This latch holds back a printer's sprung feed lever until a magnet lifts it. Two are used in each machine, 60,000 a year. Positions are from the latch's pivot, "out" from the frame's face.

- Pivot: a 3.9 mm stud, free from 0.9 to 9.5 mm out.
- The feed lever's tip is 1.52 thick and 8.0 to 9.5 out. Its top is 5.5 below the pivot; its face, 15.0 beyond it, pushes toward the pivot with 6 N.
- Once a turn, a cam pushes the tip about 1 mm farther from the pivot, and so takes its load off the latch.
- While the feed lever is away, the latch must wait at its latching height on a 3 mm post, 6 long, whose axis is 17 beyond and 7.0 below.
- The magnet's core is 4 mm across, 6 out and 11 beyond the pivot; its end is 8.6 above. It gives 4 N mm and needs an iron face.
- A spring from above pulls with up to 0.3 N, on a line 7 mm behind the pivot.
- The latch works up to 11 times a second.

One folded channel can be armature, latch and bearing at once. I stamp it from 1.21 mm mild steel and fold it on the multi-slide. Its back, 7.2 mm above the pivot, is the iron face for the magnet.

The two cheeks are alike and 8.4 mm apart outside, so they fill the stud but for 0.1 mm at each end, and keep the latch from rocking. The outer cheek meets the feed lever; the inner one lies on the post, which is too short to reach the outer.

Each cheek's lower edge has a 0.72 mm step, 14.97 from the pivot, that catches the tip. The magnet can turn the latch about 6°, which lifts the step 1.6 mm and clears it. It can do so only while the cam holds the tip off: the tip's push, 5.9 mm below the pivot, holds the latch down with 6 × 5.9 = 35 N mm. The step swings 0.6 mm toward the tip as it rises, and the cam makes 1 mm of room. A tongue behind the pivot takes the spring at 7 mm: 0.3 × 7 = 2.1 N mm, about half of the magnet's pull, and the latch's own weight adds less than 1.

The step's corner would wear at this rate, so the latch is case-hardened, then zinc plated and baked.

The model, in CadQuery:

```python
"""Control lever. A channel: its back is the magnet's armature, the step in its cheek latches the feed lever.

The origin lies on the pivot's axis, midway between the cheeks, 5.2 mm out from the frame's face; +Y points beyond the pivot, to the feed lever's tip, and +Z up.
"""

import math

import cadquery as cq

THIN = 1.21
PIVOT = 4
HOOK_HOLE = 1.6
HUB_OUT = 1.1
HUB_BODY = 6.9
LATCH = (110, 66.5)
LEVER_OUT = HUB_OUT + HUB_BODY
LATCH_OUT = 1
LATCH_HOOK_Y, LATCH_WEB, LATCH_FLAT = 103, 6, 5.48

half = (LEVER_OUT + 1.4 - LATCH_OUT) / 2
edge, hook = half - 2 * THIN, LATCH_HOOK_Y - LATCH[0]

# back, with the hook's tab
back = (
    cq.Workplane("XY", origin=(0, 0, LATCH_WEB))
    .polyline([
        (-edge, 18.5), (edge, 18.5), (edge, -4.2), (2.8, -6),
        (2.8, hook - 2.8), (-2.8, hook - 2.8), (-2.8, -6), (-edge, -4.2),
    ])
    .close()
    .extrude(THIN)
    .edges("|Z").edges("<<Y[-2]").fillet(0.8)
    .edges("|Z").edges("<Y").fillet(2)
    .faces(">Z").workplane(origin=(0, hook, 0)).hole(HOOK_HOLE)
)

# bend between back and cheek, inner radius THIN
bend_z = LATCH_WEB - THIN
c45 = math.sqrt(0.5)
bend = (
    cq.Workplane("XZ", origin=(0, 18.5, 0))
    .moveTo(edge, LATCH_WEB + THIN)
    .threePointArc((edge + 2 * THIN * c45, bend_z + 2 * THIN * c45), (half, bend_z))
    .lineTo(half - THIN, bend_z)
    .threePointArc((edge + THIN * c45, bend_z + THIN * c45), (edge, LATCH_WEB))
    .close()
    .extrude(18.5 + 4.2)
)

# cheek; a corner's third number is its radius
corners = [
    (-4.2, bend_z, 0), (-4.2, -4.2, 4), (4, -4.2, 2), (7, -2.5, 2), (13.5, -6.2, 0.8),
    (14.97, -6.2, 0.15), (14.97, -LATCH_FLAT, 0), (18.5, -LATCH_FLAT, 0.8), (18.5, bend_z, 0),
]
cheek = (
    cq.Workplane("YZ", origin=(half - THIN, 0, 0))
    .polyline([(y, z) for y, z, r in corners])
    .close()
    .moveTo(0, 0)
    .circle(PIVOT / 2)
    .extrude(THIN)
)
for y, z, r in corners:
    if r:
        corner = cq.selectors.NearestToPointSelector((half - THIN / 2, y, z))
        cheek = cheek.edges("|X").edges(corner).fillet(r)

side = cheek.union(bend)
result = back.union(side).union(side.mirror("YZ"))
```
